The aluminium skins of an aircraft's outer wing are only 1 mm thick and would buckle when the wing bends. Lengthwise webs glued between them prevent that. Design the web for the two lines nearest the crest; a year's aircraft takes four.

Distances run outward along the wing from its kink; heights are from the chord plane. The web may lie between 195 and 1,868. On its line the skins' inner faces are at heights 30.6 and -25.7. Neighbouring webs are 54 mm away.

It crosses ribs 5 mm thick at 400, 660, 1,200 and 1,440, which are slotted from above down to height 2. Two servos, 30 mm thick and centred on the chord plane, sit in its way. They go in through lower-skin openings from 442 to 622 and from 1,232 to 1,412, each with a frame 12 mm wide round it.

The skins see an estimated 59 MPa at the worst load.

The web only has to keep the skin from moving in or out. With lines 54 mm apart, a 1 mm aluminium skin buckles at 4 · 64,000 · (1/54)² = 88 MPa, against the 59 expected. A thin plate can do that, so I cut 2 mm phenolic laminate by laser.

It is 56 mm deep and 1,666 long, with a thin glue line at each skin. Slots 5.2 mm wide, open at the bottom, halve it into the ribs.

Over each servo the web becomes a bridge. It is cut away up to height 17, 2 mm clear of the case, for 208 mm. That also clears the frame round the opening. The 13.5 mm strip left still supports the upper skin; the lower one has its opening there.

Elsewhere 19 windows leave 9 mm along each skin and 10 mm posts between them, which takes out mass that does little.

The model, in CadQuery:

```python
"""Crest web."""

import math
import cadquery as cq

TOP, BELLY = FACES = 1, -1
BOND = 0.15
SLOT_PLAY = 0.2

HATCH_LAP = 12
SKIN_T = 1
SKIN_REAR = 385
SKIN_REAR_H = 15.5
CREST_N = 195
CREST_H = {TOP: 32, BELLY: 27}
SKIN_R = {f: ((SKIN_REAR - CREST_N) ** 2 + (h - SKIN_REAR_H) ** 2) / (2 * (h - SKIN_REAR_H)) for f, h in CREST_H.items()}
OUTER_RIB_U = (400, 660, 1200, 1440, 1880, 2240, 2785, 3030, 3300)
OUTER_RIB_T = 5
SPAN_WEB_T = 2
SPAN_WEB_PITCH = 54
SPAN_WEB_CHORD = 9
HALVING_Z = 2
SPAN_WEB_BOND = {TOP: BOND, BELLY: 0.18}
SPAN_WEB_N = [CREST_N + (k - 1.5) * SPAN_WEB_PITCH for k in range(4)]
CREST_WEB = (SPAN_WEB_N[1], 200, 1866)  # n, from u, to u
SURFACE_START = 414
SURFACE_PITCH = 790
SURFACE_HORN = 178
SERVO_T = 30
SERVO_BAY = (-150, 30)


def steps(start, end, count):
    return [start + (end - start) * k / count for k in range(count + 1)]


def rounded(x0, x1, y0, y1, radius):
    """A round-cornered flat piece about z = 0."""
    return (
        cq.Workplane("XY")
        .center((x0 + x1) / 2, (y0 + y1) / 2)
        .rect(x1 - x0, y1 - y0)
        .extrude(SPAN_WEB_T / 2, both=True)
        .edges("|Z")
        .fillet(radius)
    )


def skin_arc(n, face, depth):
    return n, face * (CREST_H[face] - SKIN_R[face] + math.sqrt((SKIN_R[face] - depth) ** 2 - (n - CREST_N) ** 2))


SURFACE_U = [SURFACE_START + k * SURFACE_PITCH for k in range(4)]

n, start, end = CREST_WEB
top, bottom = (skin_arc(n - SPAN_WEB_T / 2, face, SKIN_T + SPAN_WEB_BOND[face])[1] for face in FACES)
ribs = [u for u in OUTER_RIB_U if start < u < end]
bays = [[u + SURFACE_HORN + x + way * (HATCH_LAP + 2) for x, way in zip(SERVO_BAY, (-1, 1))] for u in SURFACE_U
        if start < u < end]

result = rounded(start, end, bottom, top, 2)
for a, b in bays:
    result = result.cut(rounded(a, b, 2 * bottom, SERVO_T / 2 + 2, 10))

stations = sorted([start, end, *ribs, *sum(bays, [])])
for a, b in zip(stations, stations[1:]):
    if b - a > 50 and [a, b] not in bays:
        edges = steps(a + 6, b - 6, round((b - a) / 58))
        for p, q in zip(edges, edges[1:]):
            w, h = q - p - 10, top - bottom - 2 * SPAN_WEB_CHORD
            result = result.cut(
                rounded(p + 5, q - 5, bottom + SPAN_WEB_CHORD, top - SPAN_WEB_CHORD, min(w, h) / 3)
            )

slots = (
    cq.Workplane("XY")
    .pushPoints([(u, HALVING_Z - 20) for u in ribs])
    .rect(OUTER_RIB_T + SLOT_PLAY, 40 + SLOT_PLAY)
    .extrude(SPAN_WEB_T, both=True)
)
result = result.cut(slots)
```
